This small piece connects a swinging arm to the safety bumper that it carries. The bumper must come off from above with a hand tool.

Use three datums: the arm's outer face, the inner face of the bumper's front wall, and the underside of its 3 mm top plate. The top plate has two 6.6 mm holes, 53 and 74 mm out from the arm and 11 mm behind the wall. The arm is 8 mm thick, starts 2 mm behind the wall, and is 34 mm high below the top plate. The bumper's side wall is 103 mm out from the arm. Behind, 44 mm from the front wall is free when the bumper is pushed in.

At rest a spring pushes the bumper forward with about 32 N at each arm. When the robot turns against something, up to 114 N acts sideways along the piece. Yearly need: 100.

The loads are small, so the screws decide the thickness. Two M6 screws come down through the top plate, and a 6 mm plate gives each a thread one diameter deep without loose nuts inside the bumper. It is cut by laser from S235, tapped, and welded on edge to the arm's outer face, flush under the top plate.

It reaches 86 mm out. That leaves 12 mm beyond the outer screw's centre and 17 mm to the bumper's side wall. From front to back it is 30 mm, starting 2 mm behind the front wall like the arm, so it ends at 32 of the 44 mm that stay free.

The spring's 32 N at about 64 mm gives 2 N·m at the weld. A section of 6 × 30²/6 = 900 mm³ takes that at just over 2 MPa. The 114 N runs along the plate. The outer corners are rounded to 5 mm.

The part in FreeCAD (millimetres):

```python
"""Bumper shoe.

x runs out from the arm's outer face, y backward and z up. The inner face of the bumper's front wall
lies at y = -22, and the underside of its top plate at z = 3.
"""

import FreeCAD as App
import Part
from FreeCAD import Vector

RAIL_X = 200
RAIL_W = 60
RAIL_OUT = RAIL_X + RAIL_W / 2
BUMPER_SCREWS = ((307, -11), (328, -11))
PAD_T = 15
SWING_ARM_T = 8
SWING_ARM_X = RAIL_OUT + PAD_T + 1
SHOE_L, SHOE_Y, SHOE_T = 86, (-20, 10), 6


def holes(d, points):
    """Cylinders that cut round holes through the shoe."""
    return [Part.makeCylinder(d / 2, SHOE_T + 2, Vector(x, y, -SHOE_T / 2 - 1)) for x, y in points]


def shifted(points, by):
    return [(x + by[0], y + by[1]) for x, y in points]


shoe = Part.makeBox(SHOE_L, SHOE_Y[1] - SHOE_Y[0], SHOE_T, Vector(0, SHOE_Y[0], -SHOE_T / 2))
corners = [e for e in shoe.Edges
           if e.CenterOfMass.x > SHOE_L - 0.01 and abs(e.Length - SHOE_T) < 0.01]
shoe = shoe.makeFillet(5, corners)
shoe = shoe.cut(holes(6, shifted(BUMPER_SCREWS, (-SWING_ARM_X - SWING_ARM_T, 0))))

result = shoe
Part.show(result)
```
